Five screws hold a small pneumatic wheel to its hub, and their heads need a firm seat on a rim pressed from 1.2 mm sheet. The seat lies in the rim's dish, whose floor is flat over 64 mm; the wall beyond it is 69 mm across. Four M5 screws stand on a 54 mm circle, with an M3 in the centre. The valve's 9 mm rubber foot comes through the wall midway between two screws, 2.8 mm above the floor, and reaches in to 30 mm from the centre. Its 5.5 mm stem runs on inward, 4.55 mm above the floor; 27 mm from the centre it starts to bend up and aside, and it ends over the seat. The piece has to go in with the valve in place. The screws pass 4.9 N m to the wheel in a yard's dust and knocks; 1,200 a year.

A flat steel washer for all five screws spreads their clamp over the thin rim. It is 2 mm S235, thin enough to slide in under the valve's stem, which leaves 4.55 mm above the floor. The foot is lower, but the notch reaches in to 23 mm from the centre and keeps the disc clear of it.

At 64 across it reaches the edge of the flat floor, where the wall's radius begins. That also leaves metal outside the M5 holes: their 54 mm circle and 5.5 diameter leave 2.25 mm to the edge.

A notch of 9 mm radius is cut into the rim of the disc at the valve. It lets the disc slide in aslant beneath the valve, which gives a little on its rubber foot, and then drop flat, so a tyre need not come off to fit it.

The holes are plain clearance, 5.5 and 3.4, because the disc only clamps. It is a single laser-cut profile with no bend, tumbled and coated.

The model, in OpenSCAD:

```openscad
// Centre disc.

$fn = 96;

m3_clear = 3.4;
m5_clear = 5.5;
bolt_pcd = 54;
disc_d = 64;
disc_t = 2;
disc_notch_r = 9;

eps = 0.01;

module circle_of(pcd, start) {
    for (k = [0:3])
        rotate([0, 0, start + 90 * k])
            translate([pcd / 2, 0, 0])
                children();
}

module hole(d) {
    translate([0, 0, -eps])
        cylinder(d = d, h = disc_t + 2 * eps);
}

difference() {
    cylinder(d = disc_d, h = disc_t, $fn = 192);
    translate([disc_d / 2, 0, 0])
        hole(2 * disc_notch_r);
    circle_of(bolt_pcd, 45)
        hole(m5_clear);
    hole(m3_clear);
}
```
